The upright of a laser gantry has a painted shell, open on the inner side, and this panel closes that side below and behind the beam. Measured back from the upright's front and up or down from the beam's middle, the shell's inner faces lie at 1.5 and 548.5 mm back, 129.7 mm up, and 486.5 mm down behind a sloping step, which runs from 210 mm back at the open foot, 560 mm down, to 230 mm back; the beam and its covers need everything above 131.2 mm down, as far as 450 mm back. Four M5 spacers at 130 and 200 mm back, 200 and 500 mm down, carry it, a split cable entry needs a 78 x 40 mm window centred 275 mm back and 440 mm down, and a tongue of the beam's lower cover rests on its upper edge. It may be leaned on by hand; 30 are needed a year.

This is a flat closing panel with an awkward outline, which suits laser cutting: the L shape, the step, the window and the screw holes come in one cut. I use 1.5 mm DC01, painted like the shell.

The outline stays 0.5 mm inside the shell's faces, and 1.7 mm at the top, so the panel can be fitted from the side. It rises behind the beam to close the rear, and its front part stops 131.2 mm below the beam's middle, where the cover's tongue rests.

Only the two long upright edges, front and rear, have flanges, each 20 mm deep. They stiffen those edges along their length, but not the flat sheet between them. With the spacers alone, nothing would hold the rear edge against a hand: it lies 348 mm behind the nearest of them, and 100 N there would push the 355 mm tall sheet in by some 67 mm. So the rear flange has three 6.4 mm holes for M5 press nuts, 450 and 180 mm down and 90 mm up, 11.5 mm from the panel's outer face. The nuts are pressed in from the flange's inner side, clear of the shell, and take screws through the shell's rear wall. The rear edge then moves only as far as the whole shell gives, and 100 N midway between it and the spacers bends the sheet by some 4 mm. I ask the shell's designer for three 5.5 mm holes in the rear wall, at the same heights and 11.5 mm from its free edge. The other edges stay flat, so two bends finish the part.

The window has corners of 5 mm radius for the rubber entry. Four 5.5 mm holes take the M5 screws into the spacers.

The part in CadQuery (millimetres):

```python
"""Right liner."""

import cadquery as cq

SKIN_T = 1.5
PANEL_T = 1.2
ENTRY = (78, 40, 12)
COLUMN = (80, 120, 6)
BEAM = (150, 200, 6)
BEAM_Y = 165
SHROUD_SPACER, COVER_SPACER = 45, 30
SHROUD_W, SHROUD_D, SHROUD_LOW = COLUMN[0] + 2 * (SHROUD_SPACER + SKIN_T), 550, -560
SHROUD_NOTCH = (210, 230, 72)  # the shell's step: how far back it starts at the foot and ends at its top, and its height
COVER_Z = BEAM[1] / 2 + COVER_SPACER
COVER_D = 450
SHROUD_SCREWS = [(BEAM_Y + y, z) for y in (-35, 35) for z in (-500, -200)]
SHROUD_WINDOW = (BEAM_Y + 110, -440)  # cable entry of the right upright
REAR_NUT_Z, REAR_NUT_IN = (-450, -180, 90), 11.5  # M5 press nuts in the rear flange: their heights, and how far they lie behind the panel's outer face
CLEAR = {3: 3.4, 4: 4.5, 5: 5.5, 6: 6.6, 8: 9, 10: 11, 12: 13.5, 16: 17.5, 20: 22}
CLINCH = {3: (4.2, 6.3), 4: (5.4, 7.9), 5: (6.4, 8.7)}  # press nuts: hole and head

FLANGE = 20
BEND = 2 * SKIN_T  # outer bend radius
STRIP = 3 * SKIN_T  # width of the panel's edge that belongs to a flange


def flange(y, way, low, high):
    """A bent edge of the panel, its outer face at y and looking along way (1 or -1)."""
    return (
        cq.Workplane("XY", origin=(-SHROUD_W / 2, y, low))
        .moveTo(0, -way * STRIP)
        .lineTo(0, -way * BEND)
        .tangentArcPoint((BEND, 0), relative=False)
        .lineTo(FLANGE, 0)
        .lineTo(FLANGE, -way * SKIN_T)
        .lineTo(BEND, -way * SKIN_T)
        .tangentArcPoint((SKIN_T, -way * BEND), relative=False)
        .lineTo(SKIN_T, -way * STRIP)
        .close()
        .extrude(high - low)
    )


gap, (toe, notch, up) = SKIN_T + 0.5, SHROUD_NOTCH
front, rear = gap, SHROUD_D - gap
step, top, shoulder = SHROUD_LOW + up + gap, COVER_Z - gap, -COVER_Z - PANEL_T
shape = [(front + STRIP, SHROUD_LOW), (toe - gap, SHROUD_LOW), (notch - gap, step), (rear - STRIP, step), (rear - STRIP, top),
         (COVER_D, top), (COVER_D, shoulder), (front + STRIP, shoulder)]

outer = cq.Workplane("YZ", origin=(-SHROUD_W / 2, 0, 0))
liner = (
    outer.polyline(shape).close().extrude(SKIN_T)
    .union(flange(rear, 1, step, top))
    .union(flange(front, -1, SHROUD_LOW, shoulder))
)

screws = (
    cq.Workplane("YZ", origin=(-SHROUD_W / 2, 0, 0))
    .pushPoints(SHROUD_SCREWS)
    .circle(CLEAR[5] / 2)
    .extrude(SKIN_T)
)
# the shell's rear wall is screwed on here
nuts = (
    cq.Workplane("XZ", origin=(0, rear, 0))
    .pushPoints([(REAR_NUT_IN - SHROUD_W / 2, z) for z in REAR_NUT_Z])
    .circle(CLINCH[5][0] / 2)
    .extrude(SKIN_T)
)
window = (
    cq.Workplane("YZ", origin=(-SHROUD_W / 2, *SHROUD_WINDOW))
    .rect(*ENTRY[:2])
    .extrude(SKIN_T)
    .edges("|X")
    .fillet(5)
)

result = liner.cut(screws).cut(nuts).cut(window)
```
